- Carries the swinging latch that holds down the pedal of a sheet-metal brake. It stands on an 8 mm steel floor plate.
- Latch pivot: a 10 mm cross pin, 25 mm above the plate, with circlips 45.6 mm apart. The latch body is 35 mm wide and rises from the pin.
- Latched, the body rests on an upright face 11 mm ahead of the pin. Released, it has swung 18° rearward and lands on an edge 31 mm behind and 38 mm above the pin.
- The latch spring seats 28 mm behind the pin on a 20 mm washer. Its stem, up to 8.8 mm thick, points rearward through the seat, 26 mm above the pin when latched and about 18 mm when released.
- The pedal pulls the pin upward with 0.6 kN.
- Unheated workshop; 500 a year.

The latch needs a stop in front, a spring seat behind and a bearing on each side. One piece of square tube gives all four, so I saw it from 45 x 45 x 3 mm S235 and weld it to the plate.

Its inner faces then lie 11 mm ahead of the pin and 28 mm behind it, as asked. The 39 mm between the side walls leaves 2 mm on each side of the latch. A length of 63 mm puts the top rear edge where the released latch lands, and the open top lets the latch in.

The pin's holes are reamed in line. Bearing pressure is 600 / (2 x 3 x 10) = 10 N/mm², so the thin walls need no bosses.

Only the rear wall is slotted, 11 mm wide and 21 mm high. The slot's end radii are centred 26 and 16 mm above the pin, which covers the stem's swing. The 20 mm washer still bears on 4.5 mm of wall on each side.

The part in FreeCAD (millimetres):

```python
"""Latch post.

The origin is the tube's middle on the plate's top, with y to the rear and z up; the latch pin lies at y = -8.5, z = 25.
LATCH_Z, STEM_Z, STEM_SLOT_Z and POST_TOP count from the plate's underside, LATCH_Y and POST_Y from the brake's bend line."""

import FreeCAD as App
import Part
from FreeCAD import Vector

TUBE_WALL = 3
TUBE_R = 4.5
SOLE_T = 8
LATCH_Y = -196
LATCH_Z = 33
POST_Y, POST_W, POST_TOP = -187.5, 45, 71
LATCH_PIN_D = 10
STEM_PIN_UP = 26
STEM_Z = LATCH_Z + STEM_PIN_UP
STEM_SLOT_W, STEM_SLOT_L, STEM_SLOT_Z = 11, 21, STEM_Z - 5


def rounded_box(w, h, r, length):
    box = Part.makeBox(w, h, length, Vector(-w / 2, -h / 2, 0))
    upright = [e for e in box.Edges if e.BoundBox.ZLength > length / 2]
    return box.makeFillet(r, upright)


def box_section(w, h, length, wall=TUBE_WALL, r=TUBE_R):
    outer = rounded_box(w, h, r, length)
    inner = rounded_box(w - 2 * wall, h - 2 * wall, r - wall, length)
    return outer.cut(inner)


post = box_section(POST_W, POST_W, POST_TOP - SOLE_T)

pin_hole = Part.makeCylinder(
    LATCH_PIN_D / 2,
    2 * POST_W,
    Vector(-POST_W, LATCH_Y - POST_Y, LATCH_Z - SOLE_T),
    Vector(1, 0, 0),
)

# the spring's stem swings in this slot
slot_r = STEM_SLOT_W / 2
slot_mid = STEM_SLOT_Z - SOLE_T
z0 = slot_mid - STEM_SLOT_L / 2 + slot_r
z1 = slot_mid + STEM_SLOT_L / 2 - slot_r
slot_wire = Part.Wire([
    Part.LineSegment(Vector(slot_r, 0, z0), Vector(slot_r, 0, z1)).toShape(),
    Part.Arc(Vector(slot_r, 0, z1), Vector(0, 0, z1 + slot_r), Vector(-slot_r, 0, z1)).toShape(),
    Part.LineSegment(Vector(-slot_r, 0, z1), Vector(-slot_r, 0, z0)).toShape(),
    Part.Arc(Vector(-slot_r, 0, z0), Vector(0, 0, z0 - slot_r), Vector(slot_r, 0, z0)).toShape(),
])
stem_slot = Part.Face(slot_wire).extrude(Vector(0, POST_W, 0))

result = post.cut(pin_hole).cut(stem_slot)
Part.show(result)
```
